Rear half of a child's hand transmitter, holding its battery. Datum: midway between the thumb pads on the parting plane, z toward the front.

- Front half: outline 100 mm wide, y = -37.7 to 23.6. Its 4 mm screw bosses end at z = -1, at (±36.5, -26) and (±21, 16.4); 2 mm screws.
- Two AA cells, 14.3 x 50.3 mm, along x: y = -13.4 and 1.4, z = -10.4. Each needs 4.2 mm for a spring.
- Contact plates 0.3 mm thick: two 9 mm wide at one end, one 23.8 mm at the other, with 2.4 mm tails folded over inside. Toward the door, each plate's edge is bent back 30° for 1.3 mm, as a ramp that leads the cell in.
- Door: 1.4 mm thick, a 5 mm tongue at -x, an M2 screw at (33, -6) into a 3 x 4 mm brass insert.
- Aerial neck: 5.8 mm, along y at x = 0.
- Board plug reaches z = -7.4 at (-35.5, -6).
- Falls of 0.85 m; 200,000 a year.

The cells set the depth. Their lower sides lie at z = -17.55, and with the 1.4 mm door flush outside, the back comes to -19.2. The shell is ABS, 1.5 mm thick, for falls.

The bay is 55.6 mm long: cell, spring, two plates and the contact's dimple. It is 30 mm wide. Lips beside each plate hold it against the end wall, and slots in the ceiling let the tails through to be folded. A 15 mm scoop at one side lets a fingertip get under a cell.

The screw towers have shallow recesses that take the front bosses by 1 mm, so the halves are located before any screw goes in. Their heads sit in deep wells.

The brass insert enters from inside against a shoulder, so the door's screw pulls it tighter into the plastic. Bay, wells and towers are all drafted along z, and a two-plate mould parted at the seam forms them without slides.

The part in CadQuery (millimetres):

```python
"""Rear shell."""

import math
import cadquery as cq

WALL = 1.2
DRAFT = 0.6  # degrees, on bosses, ribs and bores
CLEAR_D = 2.2
HEAD_ROOM_D = 4.2
BOSS_D = 4
TX_PLAN = [(0, 21.2, 1.2), (14.6, 21.2, 1.2), (16, 23.3, 1.4), (21, 23.6, 1.8), (26.5, 22.6, 2.2), (32.4, 19.9, 2.6), (33.6, 17.8, 2.6), (40, 11.5, 4.5), (45, 2.5, 7),
           (48.5, -9, 8.5), (50, -20, 8.5), (49, -29, 7.5), (45, -35.3, 7), (38.5, -37.7, 6.8), (31, -36, 6), (24.5, -31.5, 3.8), (20, -27.4, 1.6), (0, -27.2, 1.6)]  # x, y, how far the edge rolls over
TX_CREASES = (1, 2, 5, 6, 16)
EDGE_FILL = {3: 0.3, 4: 0.7, 5: 0.8, 6: 0.7, 7: 0.3, 15: 0.3}  # at these points of the plan the edge rolls further inside, and keeps its wall at the shoulders and the grips' roots
TX_BACK = -19.2
TX_WALL = 1.5
GRIP_PANEL = [(52, -18.4), (44.4, -17.6), (43.6, -16.6), (42.7, -4), (40.2, 6), (40.8, 7.2), (47, 9.5), (54, -4)]
SHOULDER_NOTCH = (19.2, 26.1, 6)  # x, y, diameter
COLLAR, PLINTH, LEDGE = (9.4, 8, 25.5), (21, 9, 22.6), (23, 6, -28.2)  # diameters and end y; width, depth and end y
STUB_NECK_D = 5.8
STUB_Y = (18.4, 30.4, 32.4, 38.8)
TX_SCREWS = [(s * x, y) for x, y in ((36.5, -26), (21, 16.4)) for s in (1, -1)]
TX_SPIGOT, TX_SCREW_Z = -1, -2.4
BAY_X, BAY_Y, BAY_HALF, BAY_TOP, BAY_WALL = 27.8, -6, 15, -3, 2
AA_Y = (BAY_Y - 7.4, BAY_Y + 7.4)
SCOOP_AT, SCOOP_D, SCOOP_Z, NAIL_GAP = (9, BAY_Y + BAY_HALF), 15, -7.4, 2.2  # a fingertip's way under the cells; the door leaves its edge open for a nail
DOOR_T, DOOR_LAP, DOOR_SCREW_X, DOOR_SEAT_Z, TONGUE_W = 1.4, 1, 33, -17.3, 5
INSERT_D, INSERT_L, INSERT_SUNK = 3, 4, 2.6  # it goes in from inside, against a shoulder; the thread leaves it before it meets the door
CONTACT_T, CONTACT_W, CONTACT_H, TAIL_W = 0.3, 9, 12.9, 2.4
TONGUE_T = 1.4


def shrunk(points, inset):
    """A closed anticlockwise outline, moved inward by one distance for each point."""
    out = []
    for d, a, b, c in zip(inset, points[-1:] + points[:-1], points, points[1:] + points[:1]):
        u, v = (cq.Vector(b) - cq.Vector(a)).normalized(), (cq.Vector(c) - cq.Vector(b)).normalized()
        way = (u + v) * (d / max(1 + u.dot(v), 0.3))
        out.append((b[0] - way.y, b[1] + way.x))
    return out


def spanned(shape):
    """The same shape, its free-form faces cubic with two spans or more each way, which is far quicker to cut."""
    for face in shape.Faces():
        if face.geomType() != "BSPLINE":
            continue
        surface = face._geomAdaptor()
        u0, u1, v0, v1 = surface.Bounds()
        surface.IncreaseDegree(max(surface.UDegree(), 3), max(surface.VDegree(), 3))
        if surface.NbUKnots() == 2:
            surface.InsertUKnot((u0 + u1) / 2, 1, 1e-9)
        if surface.NbVKnots() == 2:
            surface.InsertVKnot((v0 + v1) / 2, 1, 1e-9)
    return shape


def peg(d, start, end, draft=DRAFT):
    """A boss or core pin along z, d across at its start and drafted toward its end."""
    length = abs(end - start)
    return cq.Solid.makeCone(d / 2, d / 2 - length * math.tan(math.radians(draft)), length,
                             cq.Vector(0, 0, start), cq.Vector(0, 0, math.copysign(1, end - start)))


def rib(length, width, start, end, draft=DRAFT):
    """A block along z, length x width at its start and drafted toward its end."""
    less = 2 * abs(end - start) * math.tan(math.radians(draft))
    return (
        cq.Workplane("XY", origin=(0, 0, start))
        .rect(length, width)
        .workplane(offset=end - start)
        .rect(length - less, width - less)
        .loft(ruled=True)
    )


def lead_in(d, z, way, size=0.3):
    """The chamfer at the mouth of a bore of diameter d, which runs from z along way."""
    return peg(d + 2 * size, z, z + way * (size + 0.1), 45)


def tx_ring(roll, inset, z, inside):
    """Once round the case at the height z, with the share roll of the edge's rounding taken off."""
    half = [(x, y, max(r - inset, 0.4) + inside * EDGE_FILL.get(k, 0)) for k, (x, y, r) in enumerate(TX_PLAN)]
    rows = [(-x, y, r) for x, y, r in half] + half[-2:0:-1]
    points = [cq.Vector(x, y, z) for x, y in shrunk([row[:2] for row in rows], [inset + roll * row[2] for row in rows])]
    corners, edges = sorted([*TX_CREASES, *[len(rows) - k for k in TX_CREASES]]), []
    for a, b in zip(corners, [*corners[1:], corners[0] + len(rows)]):
        steps = [math.dist(p[:2], q[:2]) for p, q in zip((rows * 2)[a:b], (rows * 2)[a + 1:b + 1])]
        edges.append(cq.Edge.makeSpline((points * 2)[a:b + 1], parameters=[sum(steps[:k]) for k in range(b - a + 1)]))
    return cq.Wire.assembleEdges(edges)


def tx_skin(depth, inset, inside=False):
    """One half of the case, from a little beyond the parting out to its flat face at z = depth."""
    way, start, last, rings = math.copysign(1, depth), -0.3 - inset / 4, math.radians(80), []
    for k in range(7):
        turn = last * k / 6
        z = start + (abs(depth) - inset - start) * math.sin(turn) / math.sin(last)
        rings.append(tx_ring((1 - math.cos(turn)) / (1 - math.cos(last)), inset + 0.016 * z, way * z, inside))
    return cq.Workplane(obj=spanned(cq.Solid.makeLoft(rings)))


def along_y(d, start, end, draft=DRAFT):
    return peg(d, start, end, draft).rotate(cq.Vector(0, 0, 0), cq.Vector(1, 0, 0), -90)


def tx_half(depth):
    """What both halves of the case share: the wall, the grip panels, and the collar for the aerial."""
    way, top = math.copysign(1, depth), TX_PLAN[0][1]
    panels = (
        cq.Workplane("XY", origin=(0, 0, -way * 0.1))
        .polyline(GRIP_PANEL)
        .close()
        .extrude(way * (abs(depth) - 0.7))
        .mirror("YZ", union=True)
        .cut(tx_skin(depth, 0.3))
    )
    x, y, d = SHOULDER_NOTCH
    half = (
        tx_skin(depth, 0)
        .cut(panels)
        .pushPoints([(x, y), (-x, y)])
        .eachpoint(peg(d, -way, depth, -DRAFT), combine="s")
    )
    for (width, deep, end), foot in ((PLINTH, top - 1), (LEDGE, TX_PLAN[-1][1] + 1)):
        tip = width / 2 - 0.8 * abs(end - foot)
        half = half.union(
            cq.Workplane("XY", origin=(0, 0, -way * 0.2))
            .polyline([(-width / 2, foot), (width / 2, foot), (tip, end), (-tip, end)])
            .close()
            .extrude(way * (deep / 2 + 0.2), taper=3)
        )
    return (
        half
        .union(cq.Workplane(obj=along_y(COLLAR[0], top - 1, COLLAR[2], math.degrees(math.atan((COLLAR[0] - COLLAR[1]) / 2 / (COLLAR[2] - top + 1))))))
        .cut(tx_skin(depth, TX_WALL, inside=True))
        .cut(cq.Workplane(obj=along_y(STUB_NECK_D + 0.2, STUB_Y[0], COLLAR[2] + 1, 0.05)))
        .cut(cq.Workplane("XY", origin=(0, 0, -way * 10)).box(120, 80, 20))
    )


def bay(grow, top, mouth=TX_BACK):
    """The room for the two cells, drafted toward its mouth in the back."""
    return rib(2 * (BAY_X + grow), 2 * (BAY_HALF + grow), top, mouth, -DRAFT if grow <= 0 else -0.55).translate((0, BAY_Y, 0))


def door_outline(grow):
    back = cq.Workplane("XY", origin=(0, 0, TX_BACK))
    slot_d = HEAD_ROOM_D + 2.2 + 2 * grow
    lobe = (  # a lobe covers the scoop, but for the nail's gap
        back.center(*SCOOP_AT)
        .circle(SCOOP_D / 2 + DOOR_LAP + grow)
        .extrude(DOOR_T)
        .cut(
            cq.Workplane("XY", origin=(SCOOP_AT[0], SCOOP_AT[1] + SCOOP_D - NAIL_GAP + grow, TX_BACK))
            .rect(2 * SCOOP_D, SCOOP_D)
            .extrude(DOOR_T)
        )
    )
    return (
        cq.Workplane("XY", origin=(0, BAY_Y, TX_BACK))
        .rect(2 * (BAY_X + DOOR_LAP + grow), 2 * (BAY_HALF + DOOR_LAP + grow))
        .extrude(DOOR_T)
        .edges("|Z")
        .fillet(1 + grow)
        .union(
            cq.Workplane("XY", origin=(DOOR_SCREW_X - 3, BAY_Y, TX_BACK))
            .slot2D(6 + slot_d, slot_d)
            .extrude(DOOR_T)
        )
        .union(lobe)
    )


CONTACTS = [(-1, AA_Y[0], CONTACT_W), (-1, AA_Y[1], CONTACT_W), (1, BAY_Y, CONTACT_W + AA_Y[1] - AA_Y[0])]  # end of the bay, y, width
INSERT_END = DOOR_SEAT_Z + WALL + INSERT_SUNK + INSERT_L


def make_rear_shell():
    """Its outline is the front shell's."""
    floor, seat, tower_d = TX_BACK + TX_WALL, DOOR_SEAT_Z + WALL, HEAD_ROOM_D + 2.2
    towers = cq.Workplane("XY").pushPoints(TX_SCREWS).eachpoint(peg(tower_d, 0, TX_BACK - 1, -DRAFT))
    shell = (
        tx_half(TX_BACK)
        .union(tx_skin(TX_BACK, 0.6).intersect(towers))
        .union(bay(BAY_WALL - 0.1, BAY_TOP + WALL, floor - 0.4))
    )

    insert_boss = (
        cq.Workplane(obj=peg(tower_d + 2.6, floor - 0.4, seat + WALL))
        .union(cq.Workplane(obj=peg(2 * INSERT_D + 0.2, seat, INSERT_END)))
        .union(rib(2, INSERT_D + 1, seat, INSERT_END).translate((-INSERT_D, 0, 0)))  # ties the insert's boss to the bay
    )
    insert_bore = (
        cq.Workplane("XY", origin=(0, 0, INSERT_END))
        .circle(INSERT_D / 2)
        .extrude(-INSERT_L)
        .union(cq.Workplane(obj=peg(CLEAR_D + 0.1, seat, INSERT_END)))
        .union(cq.Workplane(obj=lead_in(CLEAR_D + 0.1, seat, 1)))
        .union(cq.Workplane(obj=lead_in(INSERT_D, INSERT_END, -1, 0.2)))
        .union(cq.Workplane(obj=peg(tower_d + 0.3, TX_BACK, seat)))
    )
    shell = (
        shell
        .union(insert_boss.translate((DOOR_SCREW_X, BAY_Y, 0)))
        .cut(insert_bore.translate((DOOR_SCREW_X, BAY_Y, 0)))
        .pushPoints([SCOOP_AT])
        .eachpoint(peg(SCOOP_D + 2 * TX_WALL, floor - 0.4, SCOOP_Z + WALL), combine="a")
        .pushPoints([SCOOP_AT])
        .eachpoint(peg(SCOOP_D, TX_BACK, SCOOP_Z), combine="s")
        .cut(bay(0, BAY_TOP, TX_BACK - 1))
    )

    # the bay's mouth flares at both ends, behind the plates' ramps
    mouth, throat = (BAY_X + DOOR_LAP + 0.1, TX_BACK + DOOR_T - 0.1), (BAY_X - 0.1, BAY_TOP - CONTACT_H + 0.5)
    shell = shell.cut(
        cq.Workplane("XZ", origin=(0, BAY_Y, 0))
        .polyline([mouth, throat, *[(-x, z) for x, z in (throat, mouth)]])
        .close()
        .extrude(CONTACTS[2][2] / 2 + 0.3, both=True)
    )

    for end, y, width in CONTACTS:  # each contact plate slides down behind two lips
        plate = cq.Workplane("XY", origin=(end * (BAY_X - CONTACT_T / 2 + 0.3), y, BAY_TOP)).box(CONTACT_T + 0.9, width + 0.2, 20)
        for s in (1, -1):
            lip = rib(2, 2, BAY_TOP + 0.1, BAY_TOP - 9).translate((end * (BAY_X - 0.3), y + s * (width / 2 + 0.2), 0))
            shell = shell.union(lip.cut(plate))
    tails = (  # the plates' tails pass through
        cq.Workplane("XY")
        .pushPoints([(end * (BAY_X - 0.6), y, BAY_TOP) for end, y, _ in CONTACTS])
        .box(1.2, TAIL_W + 0.6, 4)
    )
    shell = shell.cut(tails).cut(door_outline(0.15))

    # the door's tongue hooks under the back here
    tongue_x = -BAY_X - DOOR_LAP - 0.15
    shell = (
        shell
        .cut(rib(4, TONGUE_W + 0.4, TX_BACK, floor + TONGUE_T + 0.55, 0.01).translate((tongue_x + 2, BAY_Y, 0)))
        .cut(rib(3.1, TONGUE_W + 0.4, floor, 0, -DRAFT).translate((tongue_x - 1.5, BAY_Y, 0)))
    )

    screw_hole = (
        cq.Workplane("XY")
        .circle(CLEAR_D / 2)
        .extrude(5, both=True)
        .union(cq.Workplane(obj=peg(HEAD_ROOM_D, TX_SCREW_Z, TX_BACK - 1, -DRAFT)))
        .union(cq.Workplane(obj=peg(BOSS_D + 0.15, TX_SPIGOT, 0.1, -8)))
    )
    return shell.pushPoints(TX_SCREWS).eachpoint(screw_hole.val(), combine="s")


result = make_rear_shell()
```
